A spraying drone stands on four straight legs, each splayed 20° from upright, and 8,000 are needed a year. Measured along the leg from the floor of its upper socket, that socket ends at 36 mm and the lower one's floor is at 386 mm; both have round 20.1 mm bores and take M4 cross bolts, at 22 and 368 mm, lying in the plane of the splay. A clamp 22 mm high, centred at 153 mm, grips the leg all round and hangs about 4 kg of tank and batteries on it. A hard landing pushes straight up with 210 N at the skid, 402 mm down, and the leg should be as light as that allows, outdoors and among chemicals.

The sockets settle the outside diameter, length and bolt holes, so wall and material remain to be chosen.

The leg bends most at the upper socket's mouth. The lever there is (402 - 36) x sin 20° = 125 mm, which gives 26 N m, leaving out the tank's weight, which eases it. A 20 mm tube with a 1 mm wall has a section modulus of 270 mm³, hence 97 MPa. 6061-T6 yields at about 240 MPa, so the leg would survive even if two legs took the whole landing. It weighs about 62 g.

Carbon tube would be lighter still, but it costs more and cross bolts can split it.

The two 4.2 mm holes lie in the plane of bending, where they weaken the tube most. Both are inside their sockets, where the bending falls away toward the tube's ends. The tube is sawn, drilled and anodised against the chemicals.

CAD program (build123d, mm):

```python
"""Leg."""

import math
from build123d import *

LEG_D = 20
TUBE_WALL = 1
LEG_START = 12
LEG_LENGTH = 386
LEG_BOLTS = (34, 380)


def tan(angle):
    return math.tan(math.radians(angle))


def round_bar(d, start, end, draft=0):
    """A round from start to end, d across at its start, narrowing by the draft."""
    way = Vector(end) - Vector(start)
    plane = Plane(start, z_dir=way)
    return Solid.make_cone(d / 2, d / 2 - way.length * tan(draft), way.length, plane) if draft else Solid.make_cylinder(d / 2, way.length, plane)


def bore(d, start, end, draft=0):
    add(round_bar(d, start, end, draft), mode=Mode.SUBTRACT)


def bosses(d, points, z0, z1, draft=0, mode=Mode.ADD):
    add([round_bar(d, (x, y, z0), (x, y, z1), draft) for x, y in points], mode=mode)


def bores(d, points, z0, z1, draft=0):
    bosses(d, points, z0, z1, draft, Mode.SUBTRACT)


CENTRE = [(0, 0)]


def make_tube(d, wall, length, holes=(), hole_d=4.2):
    """A tube that hangs from its origin, cross-drilled along x."""
    with BuildPart() as tube:
        bosses(d, CENTRE, 0, -length)
        bores(d - 2 * wall, CENTRE, 0, -length)
        for at in holes:
            bore(hole_d, (-d, 0, -at), (d, 0, -at))
    return tube.part


LEG_TUBE = (LEG_D, TUBE_WALL, LEG_LENGTH, [at - LEG_START for at in LEG_BOLTS], 4.2)

result = make_tube(*LEG_TUBE)
```
